- Job: pad the inside of a hard shin shell on a medical exoskeleton, between plastic and the wearer's leg.
- Shell inside: a U open to the front, 138 mm wide, its back 68 mm behind the middle of the shin, corners of 56 mm radius, 100 mm high. Its front edges lie 50 mm ahead of the middle.
- Strap rivets stand 2.4 mm into the shell. The rearmost heads end 26 mm ahead of the middle.
- Screw heads lie flush in the shell from 13 mm ahead of the middle to the back. The leg must not feel them, and a fitter must be able to reach them.
- It is held by hook-and-loop coins, 16 mm across and 2 mm thick as a pair, and comes off for washing between patients.
- The leg may press with 960 N for moments.
- Twenty a year, for both legs.

Foam sheet, 5 mm thick, is soft enough for skin and stiff enough to pull off in one piece. It is cut flat and set warm over a form, so it keeps the shell's U shape by itself and doesn't spring off its coins. A simple form is all the tooling that twenty a year deserve.

The bends allow for the 2 mm of the coins, so the outside is 134 mm wide in the 138 mm shell. The leg then has 124 mm between the sides. At 98 mm high, the liner stays 1 mm inside the shell's edges, and its corners are rounded to 8 mm so that they don't catch and peel.

Its front ends stop 22 mm ahead of the middle. That clears the last rivet head by about 4 mm and still covers every screw. The foam has no holes, so nothing hard shows through. Pressed at 960 N over the back, about 124 × 98 mm, it sees 80 kPa; comfort at that peak needs a wearer's test. The shape is symmetrical and fits either leg.

The part in CadQuery (millimetres):

```python
"""Shin liner."""

import cadquery as cq

HALF = 71
BACK = 70
RADIUS = 58
FRONT = -50
HIGH = 100
RIVETS = [(0, 0), (13, 0)]
CUFF_T = 4
LINER_T = 5
RIVET_IN = 9
COIN_T = 1

liner_setback = RIVET_IN + max(RIVETS)[0] + 6
out = -CUFF_T / 2 - 2 * COIN_T
x, y, r = HALF + out, BACK + out, RADIUS + out
xi, yi = x - LINER_T, y - LINER_T
front = FRONT + liner_setback

result = (
    cq.Workplane("XY")
    .moveTo(x, front)
    .lineTo(x, y - r)
    .tangentArcPoint((x - r, y), relative=False)
    .lineTo(r - x, y)
    .tangentArcPoint((-x, y - r), relative=False)
    .lineTo(-x, front)
    .lineTo(-xi, front)
    .lineTo(-xi, y - r)
    .tangentArcPoint((r - x, yi), relative=False)
    .lineTo(x - r, yi)
    .tangentArcPoint((xi, y - r), relative=False)
    .lineTo(xi, front)
    .close()
    .extrude((HIGH - 2) / 2, both=True)
    .faces("<Y")
    .edges("|X")
    .fillet(8)
)
```
